At this part a vacuum lift tube is tied to its arm and supplied with vacuum. Distances run back from the joint face toward the supply hose.
- Joint face: the tube's spigot enters with a 59.9 mm pilot, 8 long, sealed by an O-ring, and is held by four M5 screws on a 74 mm circle.
- A check valve hangs from the spigot: a 48 mm disc that moves back to 19, its 16 mm hub to 33, and a 13 mm screw head to 38.5. Air must pass round it as freely as through a 28 mm bore.
- Above: a flat plate, 120 long, its middle at 101 and its underside 25.5 above the axis, with four M8 screws at ±40 along and ±25 across.
- Behind: a hose of 38 mm bore, within 240.
- A test port, M20x1.5, on the hose's side of the valve, reachable from below. A screw plug shuts it, with a sealing ring under its 24 mm head.
- Pull along the axis 790 N; vacuum 70 kPa. 120 a year.

Nearly everything here is round and on one axis, so I turn it from 6061 bar and mill only the seat and the test port's face. Solid bar is also airtight, which a welded box would have to be tested for.

The body is 86 mm in diameter, enough for the M5 threads to stand between the 60 mm bore and the outside. That bore is 34 mm deep and takes the valve. Round the 48 mm disc it leaves 1,018 mm2, and the 32 mm way behind it has 671 left beside the screw's head. Both beat the 616 of a 28 mm bore.

A step 121 mm long is milled 25.5 mm above the axis. It takes the plate between its two ends, so the tube's pull bears on a shoulder and not only on the screws. The M8 threads, 18 deep, pass beside the bore with 5 mm of wall. The back is turned down to a 38 mm tail, 45 long, for hose and clamp. The test port faces down, 134 mm behind the joint. It opens in a flat spot face, 30 mm across and 3 mm deep. On the bare round body the sealing ring under its plug's head would stand 1.7 mm off at the sides and leak. The round falls away 2.7 mm at the edge of the spot face, so 3 mm leaves the flat whole. Overall length is 217 mm.

CAD program (build123d, mm):

```python
"""Tube anchor. z runs from the hose's end, at 0, to the joint face, at 217; x points up, toward the plate."""

import math
from build123d import *

RIGHT = (1, 0, 0)
LEFT = (-1, 0, 0)
UP = (0, 0, 1)
SIDES = (-1, 1)
PITCH = {4: 0.7, 5: 0.8, 6: 1, 8: 1.25, 10: 1.5, 12: 1.75, 16: 2}


def corners(x, y):
    return [(sx * x, sy * y) for sx in SIDES for sy in SIDES]


def polar(radius, degrees):
    return radius * math.cos(math.radians(degrees)), radius * math.sin(math.radians(degrees))


def ring_of(circle, count, start=0):
    return [polar(circle / 2, start + 360 * k / count) for k in range(count)]


OUTER_D = 95
OUTER_Z = 2143
ANCHOR_PLATE = (120, 205)
ANCHOR_PLATE_X = 456
ANCHOR_X, ANCHOR_Z, ANCHOR_D, ANCHOR_L = 340, 2165, 86, 217
ANCHOR_FLAT = OUTER_Z + OUTER_D / 2 - ANCHOR_Z
ANCHOR_BOLTS, SPIGOT_BOLTS, TEST_PORT_Z, TEST_THREAD = corners(40, 25), ring_of(74, 4, 45), 83, 20
TUBE_ANCHOR = ([(38, 0, 1), (38, 45), (ANCHOR_D, 45, 2), (ANCHOR_D, ANCHOR_L, 0.5)], [(32, 0, 0.5), (32, 183), (60, 183), (60, ANCHOR_L, 1)])  # tail for a hose of 38 bore


def at(point, up=UP, right=None):
    """A place whose z axis points along up."""
    return Location(Plane(origin=point, x_dir=right, z_dir=up))


def contour(outside, bore):
    """The corners (radius, z) of a turned piece's half section: up the outside and down the bore, chamfers cut."""
    inner = list(bore[::-1])
    if not inner or inner[0][1] < outside[-1][1]:
        inner = [(0, outside[-1][1]), *inner]
    if inner[-1][1] > outside[0][1]:
        inner.append((0, outside[0][1]))
    loop = [(Vector(p[0] / 2, p[1]), p[2] if len(p) > 2 else 0) for p in [*outside, *inner]]
    points = []
    for k, (corner, size) in enumerate(loop):
        ends = [corner + (loop[n % len(loop)][0] - corner).normalized() * size for n in (k - 1, k + 1)] if size else [corner]
        points += [(p.X, p.Y) for p in ends]
    return points


def half_section(profile):
    with BuildSketch(Plane.XZ) as section:
        Polygon(*contour(*profile), align=None)
    return section.sketch


def drilled(places, d, depth=None):
    with Locations(*places):
        Hole(d / 2, depth)


def tapped(places, d, depth):
    """Blind threads, with the tap drill three pitches deeper."""
    drilled(places, d, depth)
    drilled(places, round(d - PITCH[d], 1), depth + 3 * PITCH[d])


def on_level(points, z):
    return [(x, y, z) for x, y in points]


ANCHOR_STEP = (ANCHOR_PLATE_X - ANCHOR_X, ANCHOR_PLATE[0] + 1)  # middle and length of the step that takes the plate
ANCHOR_TAPS = [at((ANCHOR_FLAT, y, ANCHOR_STEP[0] + x), RIGHT) for x, y in ANCHOR_BOLTS]
TEST_FACE = (30, 3)  # diameter and depth of the spot face that seats the plug's sealing ring
TEST_PORT = at((TEST_FACE[1] - ANCHOR_D / 2, 0, TEST_PORT_Z), LEFT)

with BuildPart() as piece:
    revolve(half_section(TUBE_ANCHOR), Axis.Z)
    with Locations((ANCHOR_FLAT, 0, ANCHOR_STEP[0])):
        Box(ANCHOR_D, ANCHOR_D, ANCHOR_STEP[1], align=(Align.MIN, Align.CENTER, Align.CENTER), mode=Mode.SUBTRACT)
    tapped(ANCHOR_TAPS, 8, 18)
    tapped(on_level(SPIGOT_BOLTS, ANCHOR_L), 5, 15)
    drilled([TEST_PORT * Pos(0, 0, TEST_FACE[1])], *TEST_FACE)
    drilled([TEST_PORT], TEST_THREAD, ANCHOR_D / 2)

result = piece.part
```
